The vacuum cups of a glass-lifting machine sit on a welded ladder frame, and this part joins its two rails near each end so that they share the load. The rails are 50 mm square steel tubes with centres 320 mm apart, and the part stands 448 mm from the frame's centre, where it may have to pass the 2 kN of one outer pair of cups from one rail to the other, in any direction as the pane is turned. It must not stand out behind or in front of the rails, the frame hangs at the far end of a boom where every kilogram costs payload, and 400 are needed a year for work in the rain.

A load from any direction and a limit on weight both favour a closed tube. I take 50 × 50 × 4 mm S355, as deep as the rails, so it lies flush with them front and back and can be welded all round. If the 2 kN acts across the rung, the moment at a joint is 2 kN × 135 mm = 270 N m, which gives 28 MPa.

Square cuts are enough. At each end two walls butt against the rail's flat side; the front and back walls stand over its 8 mm corner rounds, where a gap of 1 mm at the wall's inside and 8 mm at its outside forms a groove that the weld must fill. The length is the gap between the rails, 320 − 50 = 270 mm.

The rails close both ends, so the air inside would heat up and blow through the last weld. A single 4 mm hole in the middle of one wall vents it. Left open, it would let in rain that can't drain, since it lies 135 mm above the lower end when the rung is upright; so I have it filled with polyurethane sealant once the frame is welded and painted. There is nothing else to machine. The weld and the sealant are added on the frame, so the program builds the bare tube with its vent open.

The part in CadQuery (millimetres):

```python
"""Frame rung."""

import cadquery as cq

TUBE_W = 50
TUBE_WALL = 4
RAIL_Z = 160


def box_section(width, height, wall, length):
    """Along z: a cold-formed hollow section, EN 10219."""
    bore = (
        cq.Workplane("XY")
        .box(width - 2 * wall, height - 2 * wall, length)
        .edges("|Z")
        .fillet(wall)
    )
    return (
        cq.Workplane("XY")
        .box(width, height, length)
        .edges("|Z")
        .fillet(2 * wall)
        .cut(bore)
    )


half = RAIL_Z - TUBE_W / 2

# vent, filled with sealant once the frame is welded and painted
vent = cq.Workplane("XZ", origin=(0, TUBE_W / 2, 0)).circle(4 / 2).extrude(TUBE_WALL)

result = box_section(TUBE_W, TUBE_W, TUBE_WALL, 2 * half).cut(vent)
```
